Design the upright of a stacker's moving mast stage; one stands at each side, and the same part must serve both. Heights are above the floor with the mast down.

On its inner side it guides the fork carriage's rollers, nominally 87.4 mm across and 36 wide. On its outer side it carries two roller stubs of 25 mm diameter, at 130 and 520 mm, that run in the fixed mast. A head plate lies on top at 1,460 mm. The fixed mast's floor is at 55.

Sideways there are 65 mm between the carriage's plates and the fixed mast. Fore and aft the carriage's front plate stands 80 mm from the roller line. With 1,000 kg raised, each upright bends under 3.7 kN m in the fore-and-aft plane.

We can't machine a piece longer than a metre. Rollers can be ground to suit. 200 a year.

A track 1.4 m long that can't be machined has to be straight and parallel as bought. So the upright is sawn from calibrated lift-mast channel in S355, 120 x 50 mm with 16 mm walls. That leaves 88 mm between the flanges for the 87.4 mm rollers, and the rollers are ground to take up what the profile and the welding vary.

The open side faces the carriage and the flat back carries the stubs. The 50 mm depth fits the 65 mm gap, and half the width, 60 mm, stays 20 clear of the carriage's plate.

The section has about 87,800 mm³, so 3.7 kN m gives 42 MPa. The two 25 mm stub holes are drilled and reamed through the middle of the web, where bending stress is lowest. A magnetic drill on the flat back does this, since the piece is too long for the machines.

It is cut to 1,402 mm: from 58, just off the mast's floor, to the head plate. Being symmetric, it needs no left and right.

The part in CadQuery (millimetres):

```python
"""Inner channel. z = 0 is its lower end, 58 above the floor; its flat back lies on y = 0."""

import cadquery as cq

INNER_W = 120
INNER_H = 50
MAST_T = 16
INNER_LOW = 58
INNER_TOP = 1460
ROLLER_Z = (130, 520)


def channel(w, h, t):
    return [
        (w / 2, 0),
        (w / 2, h),
        (w / 2 - t, h),
        (w / 2 - t, t),
        (t - w / 2, t),
        (t - w / 2, h),
        (-w / 2, h),
        (-w / 2, 0),
    ]


rail = (
    cq.Workplane("XY")
    .polyline(channel(INNER_W, INNER_H, MAST_T))
    .close()
    .extrude(INNER_TOP - INNER_LOW)
)

holes = (
    cq.Workplane("XZ")
    .pushPoints([(0, z - INNER_LOW) for z in ROLLER_Z])
    .circle(25 / 2)
    .extrude(60, both=True)
)

result = rail.cut(holes)
```
